Grip is this part's whole job. It is the tyre of a 115 g racing robot that corners at 15 m/s² on smooth, slightly dusty vinyl. 400 a year go into new robots.

The rim's seat is 11.5 mm in diameter and 20 mm long. At its inner end a 15.6 mm flange stops the tyre. A ridge 0.3 mm high runs round the seat 2 to 4 mm from that flange. The axle sits 10.25 mm above the track, which fixes the outside diameter once fitted.

At worst a tyre carries 1.7 N downward, the fan's suction included, and 32 mN m of drive torque. In a corner the two tyres share 0.115 x 15 = 1.7 N sideways. We count on a friction coefficient of 0.8. Event technicians must be able to change a worn tyre by hand, without glue.

Soft rubber gives the grip. I choose two-part polyurethane of about 30 Shore A, cast cold in a shut mould. It is soft enough to strip off the mould without draft. The friction coefficient of 0.8 must be tested on dusty vinyl.

Stretch replaces glue. The bore is cast at 10.5 mm and goes onto the 11.5 mm seat, about 10 % larger. With a modulus near 1.1 MPa the rubber presses on the seat with roughly 0.05 MPa. Over 720 mm² that is 36 N. Even at a friction of 0.5 on the rim it holds 36 x 0.5 x 5.75 = 100 mN m, three times the drive torque.

The tyre uses the full 20 mm of the seat. Outside it is 20.5 mm, with edges rounded to 1 mm. Stretching swells the tread by about 0.5 mm in diameter, so it is sanded to size on the rim. Spares must be sanded beforehand on a spare rim, so that technicians only have to slip them on. The wall is 5 mm thick as cast.

CAD program (CadQuery, mm):

```python
"""Tyre. Bore as cast, tread as fitted."""

import cadquery as cq

TYRE_STRETCH = 1.0
TYRE_D = 20.5
TYRE_W = 20.0
TYRE_EDGE_R = 1.0
RIM_D = 11.5

# Stretching swells the tread by about 0.5 in diameter, which is sanded off true on the rim
tyre = (
    cq.Workplane("XY")
    .circle(TYRE_D / 2)
    .extrude(TYRE_W)
    .edges("%CIRCLE")
    .fillet(TYRE_EDGE_R)
    .faces("<Z")
    .workplane()
    .hole(RIM_D - TYRE_STRETCH)
)

result = tyre
```
